- First gear of a small toy drive, on the motor's shaft. It must stay on without glue or a set screw.
- Datum: the motor's mounting face, distances along the shaft.
- Shaft: plain steel, 2 mm across, 8 long, tip chamfered. Round it the motor has a boss 6 across and 1.2 high. The gearbox lid lies on the motor's face, 1.6 thick, with a hole 6.1 across for the boss.
- Mating wheel: 36 teeth, module 0.6, 20°, shifted inward by 0.3 module; axis 14.45 away; teeth from 2.1 to 4.6.
- Reduction wanted: 3 to 1.
- Torque 0.6 mN m running, 3 mN m stalled, both directions.
- About 3,440 turns a minute running, 4,300 unloaded, greased.
- One per toy, 100,000 toys a year.

The wheel and the ratio fix 12 teeth, shifted outward by 0.3 module. What is left to choose is the hold on the shaft.

A round press fit in a bore this small depends on hundredths of a millimetre: too tight splits the gear, too loose lets it spin. The bore is therefore six-sided, 1.9 mm across the flats. The flats crush on the 2 mm shaft, and the corners give the displaced plastic somewhere to go. About 1.9 mm of wall remains between those corners and the tooth roots.

The wheel needs only 2.5 mm of teeth. The pinion is 4.5 mm long all the same, because the extra length nearly doubles the grip. Pressed on to 2 mm from the motor's face, it clears the boss by 0.8 mm and the lid by 0.4 mm, and covers the wheel fully. It is 8.8 mm across and can't pass the lid's hole, so it goes on after the motor is in the lid.

At stall a tooth carries 3 / 3.6 = 0.8 N, which is little for moulded acetal. The mouth of the bore is chamfered to start it on the shaft.

The part in CadQuery (millimetres):

```python
"""Pinion. z runs toward the motor: z = 0 lies 6.5 from its mounting face, the chamfered end at z = 4.5 lies 2 from it."""

from math import acos, cos, degrees, pi, radians, sin, tan
import cadquery as cq

PIN_D = 2
SHAFT_GRIP = 1.9
MODULE = 0.6
SHIFT = 0.3
BACKLASH = 0.12
PRESSURE = 20
PINION_Z = 12
MOTOR_PINION_L = 4.5


def polar(r, angle):
    return (r * cos(radians(angle)), r * sin(radians(angle)))


def lead_in(d, z, inward, size=0.3):
    """Chamfers the mouth of a hole that runs from z toward inward (1 or -1)."""
    end = z + inward * 2 * size
    return (
        cq.Workplane("XZ")
        .polyline([(0, z), (d / 2 + size, z), (d / 2 - size, end), (0, end)])
        .close()
        .revolve(360, (0, 0), (0, 1))
    )


def grip_hole(flats, z0, z1):
    """Six flats that crush on a pin, with room for the plastic in their corners."""
    return cq.Workplane("XY", origin=(0, 0, z0)).polygon(6, flats / cos(pi / 6)).extrude(z1 - z0)


def teeth(count):
    """Involute outline with round roots and a tooth on +x; pinions are shifted out."""
    angle = radians(PRESSURE)
    pitch = MODULE * count / 2
    base = pitch * cos(angle)
    root, foot, tip = [pitch + MODULE * (SHIFT + height) for height in (-1.35, -1.1, 1)]
    thick = MODULE * (pi / 2 + 2 * SHIFT * tan(angle)) - BACKLASH / 2

    def half(r):
        roll = acos(min(base / r, 1))
        return degrees(thick / 2 / pitch + tan(angle) - angle - tan(roll) + roll)

    middle = (base + tip) / 2
    pace = 360 / count
    outline = cq.Workplane("XY").moveTo(*polar(foot, -half(foot)))
    for k in range(count):
        at = k * pace
        outline = (
            outline.lineTo(*polar(base, at - half(base)))
            .threePointArc(polar(middle, at - half(middle)), polar(tip, at - half(tip)))
            .lineTo(*polar(tip, at + half(tip)))
            .threePointArc(polar(middle, at + half(middle)), polar(base, at + half(base)))
            .lineTo(*polar(foot, at + half(foot)))
            .threePointArc(polar(root, at + pace / 2), polar(foot, at + pace - half(foot)))
        )
    return outline.close()


pinion = (
    teeth(PINION_Z)
    .extrude(MOTOR_PINION_L)
    .cut(grip_hole(SHAFT_GRIP, 0, MOTOR_PINION_L))
    .cut(lead_in(PIN_D, MOTOR_PINION_L, -1))
)

result = pinion
```
